This is the water-cooled, RF-live table that carries a ring of wafers in a vacuum chamber. It turns, and rises between the arms of a fork to take the wafer pallet.

Datum: the underside of a 5 mm floor plate that will close your part from below; z is up.

- Pallet: 584 mm outside, 160 mm bore, 3 mm thick, seated at z 28 and centred by its bore.
- Fork arms: 276 mm either side of the axis.
- Water: enters and leaves through two 7 mm holes in the floor, 6 mm off the axis on opposite sides.
- Four M6 screws on a 90 mm circle clamp the table down with 4 kN each. They are earthed, so each stands in an insulating sleeve: 9.8 mm body, 22 mm collar, 17.6 mm from the collar's seat to the screw's top.
- A loose cap, 129.4 mm across and 3 mm thick, hides the screws.

Heat: up to 1 kW. Needed: 20 a year.

Aluminium spreads the heat and can be brazed to its floor. The part is milled from 6061 plate, 584 mm across with two flats 544 mm apart, so each fork arm clears it by 4 mm.

A channel 10 wide and 9 deep is cut in the underside. It starts over each water hole, winds out over radii of 130, 185 and 240 mm, and returns through the mirrored half. A 5 mm wall parts inlet from outlet, and 14 mm of metal lies above the water.

The sleeves' collars sit at z 8 in 23 mm counterbores. The screws then end at z 25.6, below the cap. Under each collar 3 mm of table and 5 mm of floor take the clamp load.

A raised ring, 159.4 mm outside, centres the pallet with 0.3 mm of play all round and tapers at its top so that the pallet finds it. Its 130 mm bore holds the cap.

CAD program (FreeCAD, mm):

```python
"""Table."""

import math
import FreeCAD as App
import Part
from FreeCAD import Vector

TABLE_D = 584
TABLE_FLATS = 544
TABLE_T = 28
PALLET_BORE = 160
PALLET_T = 3
SLEEVE_COLLAR_D = 22
TABLE_SEAT = 8
TABLE_CAP_D = 130
TABLE_FLOOR_T, CHANNEL_W, CHANNEL_DEPTH, CHANNEL_START, CHANNEL_RADII, CHANNEL_TURN = 5, 10, 9, 7.5, (130, 185, 240), 80
UP = Vector(0, 0, 1)


def polar(radius, angle, z=0):
    return Vector(radius * math.cos(math.radians(angle)), radius * math.sin(math.radians(angle)), z)


def ring_of(count, circle, start=0):
    return [polar(circle / 2, start + 360 * k / count) for k in range(count)]


def drill(shape, d, z0, z1, at):
    return shape.cut([Part.makeCylinder(d / 2, z1 - z0, p + Vector(0, 0, z0)) for p in at])


TABLE_SCREWS = ring_of(4, 90, 45)
SPIGOT_R = PALLET_BORE / 2 - 0.3


def table_plate(z0, z1):
    """Two flats let the fork pass."""
    r, y = TABLE_D / 2, TABLE_FLATS / 2
    x = math.sqrt(r ** 2 - y ** 2)
    a, b, c, d = Vector(x, -y, z0), Vector(x, y, z0), Vector(-x, y, z0), Vector(-x, -y, z0)
    outline = Part.Wire([
        Part.Arc(a, Vector(r, 0, z0), b).toShape(),
        Part.makeLine(b, c),
        Part.Arc(c, Vector(-r, 0, z0), d).toShape(),
        Part.makeLine(d, a),
    ])
    return Part.Face(outline).extrude(Vector(0, 0, z1 - z0))


def arc_channel(r, start, end):
    """A round-ended channel along an arc about z."""
    h, z = CHANNEL_W / 2, TABLE_FLOOR_T
    mid = (start + end) / 2
    a, b = polar(r + h, start, z), polar(r + h, end, z)
    c, d = polar(r - h, end, z), polar(r - h, start, z)
    outline = Part.Wire([
        Part.Arc(a, polar(r + h, mid, z), b).toShape(),
        Part.Arc(b, polar(r, end, z) + polar(h, end + 90), c).toShape(),
        Part.Arc(c, polar(r - h, mid, z), d).toShape(),
        Part.Arc(d, polar(r, start, z) + polar(h, start - 90), a).toShape(),
    ])
    return Part.Face(outline).extrude(UP * CHANNEL_DEPTH)


def radial_channel(angle, start, end):
    """A straight channel, square at its ends."""
    box = Part.makeBox(end - start, CHANNEL_W, CHANNEL_DEPTH, Vector(start, -CHANNEL_W / 2, TABLE_FLOOR_T))
    return box.rotated(Vector(0, 0, 0), UP, angle)


inner, middle, outer = CHANNEL_RADII

table = table_plate(TABLE_FLOOR_T, TABLE_T)

# centres the pallet
profile = [
    (TABLE_CAP_D / 2, TABLE_T),
    (SPIGOT_R, TABLE_T),
    (SPIGOT_R, TABLE_T + 1),
    (SPIGOT_R - 2, TABLE_T + PALLET_T),
    (TABLE_CAP_D / 2, TABLE_T + PALLET_T),
]
section = Part.makePolygon([Vector(r, 0, z) for r, z in profile + profile[:1]])
spigot = Part.Face(section).revolve(Vector(0, 0, 0), UP, 360)
table = table.fuse(spigot).removeSplitter()

table = drill(table, SLEEVE_COLLAR_D + 1, TABLE_SEAT, TABLE_T, TABLE_SCREWS)
table = drill(table, 10, 0, TABLE_SEAT, TABLE_SCREWS)

# the inner and middle channels lie on both sides, the outer one joins them
half = Part.makeCylinder(CHANNEL_W / 2, CHANNEL_DEPTH, Vector(CHANNEL_START, 0, TABLE_FLOOR_T)).multiFuse([
    radial_channel(0, CHANNEL_START, inner),
    arc_channel(inner, 0, CHANNEL_TURN),
    radial_channel(CHANNEL_TURN, inner, middle),
    arc_channel(middle, -CHANNEL_TURN, CHANNEL_TURN),
    radial_channel(-CHANNEL_TURN, middle, outer),
])
other_half = half.mirror(Vector(0, 0, 0), Vector(1, 0, 0))
channels = arc_channel(outer, -CHANNEL_TURN, 180 + CHANNEL_TURN).multiFuse([half, other_half]).removeSplitter()

result = table.cut(channels).removeSplitter()
Part.show(result)
```
